A sliding door is pulled by a closed toothed belt. This part fixes the belt to the door.

Datum: the rear face of the door's 3 mm backing plate, at the belt drive's mid-height; x along the belt, y up, z forward (mm).
- The plate ends in a tab, x ±9, top edge at y 1, with 3.4 mm holes at (±5, -4) for 2.9 mm tapping screws from the front.
- The belt is GT2: 2 mm pitch, 6 wide, centred at z -6. Its upper run has its teeth downward, their tips at y 9.5. The return run's upper face is at y -9.5.
- A separate cap presses on the belt's back. It rests at y 9.5 between z 4.5 and 6, and is held by two 2.9 mm tapping screws from above at x ±5, z 1.
- A fixed plate stands behind, at z -12.5.
- Pull: 40 N either way.
- The belt can't be cut. 150 a year.

Since the belt stays closed, it has to be laid in from above, so this is an open lower jaw. Nine ribs, 0.8 mm wide and 0.7 mm high at 2 mm pitch, stand in the gaps between the teeth. The pull is taken by shape and not by friction alone: 40 N over nine ribs of 0.8 x 6 mm is about 1 MPa.

The block behind the tab is 18 wide, 17 high and 10 deep. That leaves 2 mm to the return run and 2.5 mm to the fixed plate. Above the tab, with a 0.5 mm gap, the jaw steps forward to z 6. This gives the cap its rest and puts its screws beside the belt, not through it.

Four 2.3 mm pilot holes take tapping screws straight into the nylon. Ribs this fine on a stepped block suit powder printing, which needs no tool for 150 pieces.

The model, in CadQuery:

```python
"""Belt holder. Lower jaw of the belt clamp: nine ribs stand between the belt's teeth. It reaches forward over the hanger's tab, to take the cap's screws."""

import cadquery as cq

WALL = 3
HANGER_T = 3
PULLEY_D = 19
HOLDER_W = 18
HOLDER_T = 10
HOLDER_PITCH = 10
HOLDER_SCREW_Y = -4
BELT_PITCH = 2
RIB_W = 0.8
RIB_H = 0.7
JAW_SCREW_Z = 1
TAB_TOP = 1
PILOT_D = 2.3

JAW_Y = PULLEY_D / 2
JAW_FRONT = HANGER_T + WALL

step, half = TAB_TOP + 0.5, HOLDER_W / 2

holder = (
    cq.Workplane("YZ")
    .polyline([
        (2 - JAW_Y, -HOLDER_T),
        (JAW_Y, -HOLDER_T),
        (JAW_Y, JAW_FRONT),
        (step, JAW_FRONT),
        (step, 0),
        (2 - JAW_Y, 0),
    ])
    .close()
    .extrude(half, both=True)
)

ribs = (
    cq.Workplane("XY", origin=(0, JAW_Y, -HOLDER_T))
    .rarray(BELT_PITCH, 1, 9, 1)
    .slot2D(2 * RIB_H, RIB_W, 90)
    .extrude(HOLDER_T - 2.5)
)

holder_screws = (
    cq.Workplane("XY", origin=(0, HOLDER_SCREW_Y, 0))
    .rarray(HOLDER_PITCH, 1, 2, 1)
    .circle(PILOT_D / 2)
    .extrude(-HOLDER_T)
)

jaw_screws = (
    cq.Workplane("XZ", origin=(0, 0, JAW_SCREW_Z))
    .rarray(HOLDER_PITCH, 1, 2, 1)
    .circle(PILOT_D / 2)
    .extrude(-JAW_Y)
)

result = holder.union(ribs).cut(holder_screws).cut(jaw_screws)
```
